In a servo's gear train this wheel takes the second-highest load: 197 N at its teeth at stall, or 1.45 N m, at speeds up to 182 rpm, in grease.

Heights are from the deck, on the wheel's axis. Its driver is 8.85 away: 10 teeth, module 0.3, 25 degrees, shift +0.4, thinned by 0.015, full teeth from 7.9 to 10.95. Aim for 0.03 backlash.

It turns a pinion on its own axis: 13 teeth, module 0.4, 25 degrees, shift +0.3, thinned by 0.01. From 8.2 to 10.9 these teeth are soft and turned down to 5.6 across; below that they are full height.

The room is tight. A shaft 6.7 across stands 11 away. A wheel on that shaft reaches up to 8.1, and a fixed bush face lies at 11.1. The gear can lift by 0.1. Plan for 20,000 a year.

Height and diameter are both nearly used up, so the material must do the rest. I take 16MnCr5, turned, ground to width, broached and hobbed, then case-hardened to 60 HRC.

49 teeth complete the 59 that the centre distance asks for. The shift of -0.4 holds the tips to 15.06, which passes the neighbouring shaft by 0.12. The width of 2.7 uses the whole length of the shortened pinion teeth. Fully lifted, the wheel still clears the bush face by 0.1.

The hole is broached to the pinion's own tooth form, 0.01 tight on each flank. Pressed on cold, the hard wheel sizes the soft teeth. At stall they carry about 570 N over 13 flanks of 0.5 x 2.7, some 32 MPa, so the joint isn't the weak point. A 0.2 chamfer on the 4.6 pilot starts the press.

The part in CadQuery (millimetres):

```python
"""Wheel 3, drawn upside down: z = 0 is its upper face, 10.9 above the deck, and the chamfered face at z = 2.7 is its lower one, at 8.2."""

import math
import cadquery as cq

LEAD_IN = 0.2


class Gear:
    def __init__(self, module, teeth, shift, angle, backlash, topped=0, filled=0):
        self.module = module
        self.teeth = teeth
        self.shift = shift
        self.angle = angle
        self.backlash = backlash
        self.topped = topped
        self.filled = filled


WHEEL_3 = Gear(0.3, 49, -0.4, 25, 0.015)
PINION_3 = Gear(0.4, 13, 0.3, 25, 0.01)


def tip_d(gear):
    return gear.module * (gear.teeth + 2 + 2 * gear.shift - 2 * gear.topped)


def root_d(gear):
    return gear.module * (gear.teeth - 2.5 + 2 * gear.shift + 2 * gear.filled)


WHEEL_3_W = 2.7
STUB_3 = 5.6
PILOT_3 = 4.6
STUB_PRESS = 0.01


def polar(radius, degrees):
    return radius * math.cos(math.radians(degrees)), radius * math.sin(math.radians(degrees))


def lead_in(d, z, into, size):
    """The cutter that chamfers the mouth of a bore that goes up (into = 1) or down (-1) from a face at z."""
    return (
        cq.Workplane("XZ")
        .polyline([(0, z), (d / 2 + size, z), (d / 2, z + into * size), (0, z + into * size)])
        .close()
        .revolve(360, (0, 0), (0, 1))
    )


def half_tooth(gear, radius):
    """Half the angle of an involute tooth at a radius, in degrees."""
    pressure = math.radians(gear.angle)
    pitch_r = gear.module * gear.teeth / 2
    thickness = gear.module * (math.pi / 2 + 2 * gear.shift * math.tan(pressure)) - gear.backlash
    roll = math.acos(min(1, pitch_r * math.cos(pressure) / radius))
    return math.degrees(thickness / (2 * pitch_r) + math.tan(pressure) - pressure - math.tan(roll) + roll)


def teeth(gear):
    """A spur gear's outline, with one tooth on +x."""
    root, tip = root_d(gear) / 2, tip_d(gear) / 2
    middle = (root + tip) / 2
    pitch = 360 / gear.teeth
    foot, flank, crest = (half_tooth(gear, r) for r in (root, middle, tip))
    plan = cq.Workplane("XY").moveTo(*polar(root, -foot))
    for at in (k * pitch for k in range(gear.teeth)):
        plan = (
            plan.threePointArc(polar(middle, at - flank), polar(tip, at - crest))
            .threePointArc(polar(tip, at), polar(tip, at + crest))
            .threePointArc(polar(middle, at + flank), polar(root, at + foot))
            .threePointArc(polar(root, at + pitch / 2), polar(root, at + pitch - foot))
        )
    return plan.close()


def socket_points(gear, pilot_d, outer_d, play):
    """The outline of the broach whose hole takes a gear's teeth between two diameters, with play all round."""
    radii = (pilot_d / 2, (pilot_d + outer_d) / 4, outer_d / 2 + play)
    flank = [(r, half_tooth(gear, r) + math.degrees(play / r)) for r in radii]
    tooth = [(r, -a) for r, a in flank] + flank[::-1]
    return [polar(r, k * 360 / gear.teeth + a) for k in range(gear.teeth) for r, a in tooth]


SOCKET_3 = socket_points(PINION_3, PILOT_3, STUB_3, -STUB_PRESS)

socket = cq.Workplane("XY").polyline(SOCKET_3).close().extrude(WHEEL_3_W)

result = (
    teeth(WHEEL_3)
    .extrude(WHEEL_3_W)
    .cut(socket)
    .cut(lead_in(PILOT_3, WHEEL_3_W, -1, LEAD_IN))
)
```
